At the root of a small robot finger, one servo turns the next. This part joins their two horns. There are two fingers to a product, so ten a year.

Datum: the first horn's face and axis. The second axis crosses the first at a right angle, 16 mm above that face, and the second horn's face lies 20 mm from the first axis, looking outward. Both horns are nylon discs, 20 mm across. Each has a centre screw whose head stands up 1.6 mm and measures 4 mm across, and two holes 16 mm apart for 1.6 mm thread-forming screws. The second servo hangs inside the corner and swings 90 degrees either way; its corners sweep a radius of 12.2 mm about its axis.

Each servo stalls at 0.18 N m. A sideways push of 3.8 N, and 9.8 N for an instant, can act on the fingertip, 121.5 mm beyond the second axis. Play at the horns shows up fifteenfold at the tip, so keep it out.

Two faces at right angles call for one bend. I use 1.52 mm aluminium 5052-H32, lasered, with both ends rounded to 24 mm so that each horn is fully backed.

The sideways push bends the sheet beside the first horn's screw: 3.8 x 137 / 8.6 mm3 = 61 MPa. The instant of 9.8 N gives 156, just under the yield of 160. The sheet also leaves 2.3 mm under the swinging servo's corners.

Play is kept out by the holes. A 4.1 mm pilot centres each leg on the horn's 4 mm screw head, and 1.65 mm holes fit the 1.6 mm screws closely enough to carry torque as dowels would. At stall each screw takes 0.18 / (2 x 0.008) = 11 N. These holes are drilled in a jig after bending, so that the two axes meet. Each leg has four screw holes rather than two, so the bracket can also be set a quarter turn round. But don't use the second pair where the 9.8 N can act: its screws lie in line with the pilot, where 24 - 4.1 - 2 x 1.65 = 16.6 mm of width leaves 6.4 mm3, and 9.8 x 137 / 6.4 = 210 MPa is over the yield. Turn the horn by five of its 20 spline teeth instead, and keep to the pair that lies in line with the other leg.

The part in OpenSCAD (millimetres):

```openscad
// Knuckle bracket. Angle with two round ends: one leg on the first horn, the other on the second.

$fn = 96;

PITCH = 8;
HORN_FIT = 1.65;      // the horn screws fill their holes, and carry the torque as dowels do
HORN_PILOT = 4.1;
LEAD_IN = 0.3;        // chamfer of the pilots
SHEET = 1.52;         // the bend's inner radius is the sheet's thickness
KNUCKLE_W = 24;       // width
KNUCKLE_OUT = 20;     // second horn's face from the first axis
KNUCKLE_UP = 16;      // second axis above the first horn's face

r = KNUCKLE_W / 2;
outer = KNUCKLE_OUT + SHEET;
eps = 0.01;

function arc(c, r, from, to, n = 24) =
    [for (i = [0:n]) let (a = from + (to - from) * i / n) c + r * [cos(a), sin(a)]];

// The edge view of a sheet whose outer face runs along x, then turns up at a right angle.
module bent_section(out, up, t = SHEET) {
    c = [out - 2 * t, 2 * t];
    polygon(concat(
        [[0, 0]],
        arc(c, 2 * t, -90, 0),
        [[out, up], [out - t, up]],
        arc(c, t, 0, -90),
        [[0, t]]
    ));
}

// the faces that lie on the horns
module knuckle_legs() {
    children();
    translate([KNUCKLE_OUT, 0, KNUCKLE_UP])
        rotate([90, 0, 90])
            children();
}

module horn_holes() {
    translate([0, 0, -eps]) {
        cylinder(d = HORN_PILOT, h = SHEET + 2 * eps);
        cylinder(r1 = HORN_PILOT / 2 + LEAD_IN + eps, r2 = HORN_PILOT / 2, h = LEAD_IN + eps);
        for (a = [0:90:270])
            rotate([0, 0, a])
                translate([PITCH, 0, 0])
                    cylinder(d = HORN_FIT, h = SHEET + 2 * eps);
    }
}

difference() {
    union() {
        rotate([90, 0, 0])
            linear_extrude(height = KNUCKLE_W, center = true)
                bent_section(outer, KNUCKLE_UP);
        knuckle_legs()
            cylinder(r = r, h = SHEET);
    }
    knuckle_legs()
        horn_holes();
}
```
